A toy robot rolls on two identical axles, so 400,000 are needed a year; one carries the driven wheels and the last gear, the other only free wheels. From the middle of the axle, it turns in greased 1.6 mm holes from -8.1 to -3.0 mm and from 5.6 to 8.1 mm, carries a pressed-on wheel with a 1.15 mm bore from 8.4 to 11.5 mm at each end, and on the driven one a gear with a 1.65 mm bore from -1.7 to 2.7 mm, pushed on from the plus end. The gear passes on up to 5 mN m, and the axle must keep its place sideways within about 0.3 mm, also while the gearbox is still open.

At this number a wire blank headed to shape beats turning, so the axle is cold-heading steel, nickel plated, 23 mm long.

Its diameters step up inward: 1.2 mm under the wheels, 1.5 mm in the bearings, 1.7 mm under the gear, then a 2.5 mm collar. Each pressed seat has 0.05 mm of interference and is knurled. Thanks to the steps, the gear slides over the journal before it bites, and the knurled ends pass the 1.6 mm holes without scraping them.

The collar runs from -2.7 to -1.7 mm. The gear is pressed home against one face. The other stands 0.3 mm off the bearing and carries the axle in the open case, which must lie open side up: nothing stops the axle toward the plus end until the wheel at the minus end is on, 0.3 mm off its bearing.

With all 5 mN m going to one wheel, the 1.2 mm end sees 16 x 5/(π x 1.2³) = 15 MPa in torsion, which is little for steel.

CAD program (OpenSCAD, mm):

```openscad
// Axle.

$fn = 96;

STAGE_X = [5.2, 3.4, 1.3];
FACE_W = 1.4;
GEAR_HUB_L = 3;
AXLE_END = 1.2;
AXLE_D = 1.5;
AXLE_SEAT = 1.7;
AXLE_COLLAR = 2.5;
AXLE_COLLAR_L = 1;
AXLE_L = 23;
AXLE_POINT = 0.25;
COLLAR_X = STAGE_X[2] - GEAR_HUB_L - AXLE_COLLAR_L;
HUB_L = 3.1;
HUB_X = AXLE_L / 2 - HUB_L;

// (radius, place along the axle) from end to end. The axle stands along z, its middle at z = 0 and its plus end up.
module axle_profile() {
    end = AXLE_END / 2;
    journal = AXLE_D / 2;
    seat = AXLE_SEAT / 2;
    collar = AXLE_COLLAR / 2;
    tip = AXLE_L / 2;
    stub = [
        [journal, HUB_X],
        [end, HUB_X + 0.3],
        [end, tip - AXLE_POINT],
        [end - AXLE_POINT, tip],
        [0, tip]
    ];
    hub = COLLAR_X + AXLE_COLLAR_L;
    face = STAGE_X[2] + FACE_W;

    polygon(concat(
        [for (i = [len(stub) - 1 : -1 : 0]) [stub[i][0], -stub[i][1]]],
        [
            [journal, COLLAR_X],
            [collar, COLLAR_X],
            [collar, hub],
            [seat, hub],
            [seat, face],
            [journal, face + 0.3]
        ],
        stub
    ));
}

rotate_extrude()
    axle_profile();
```
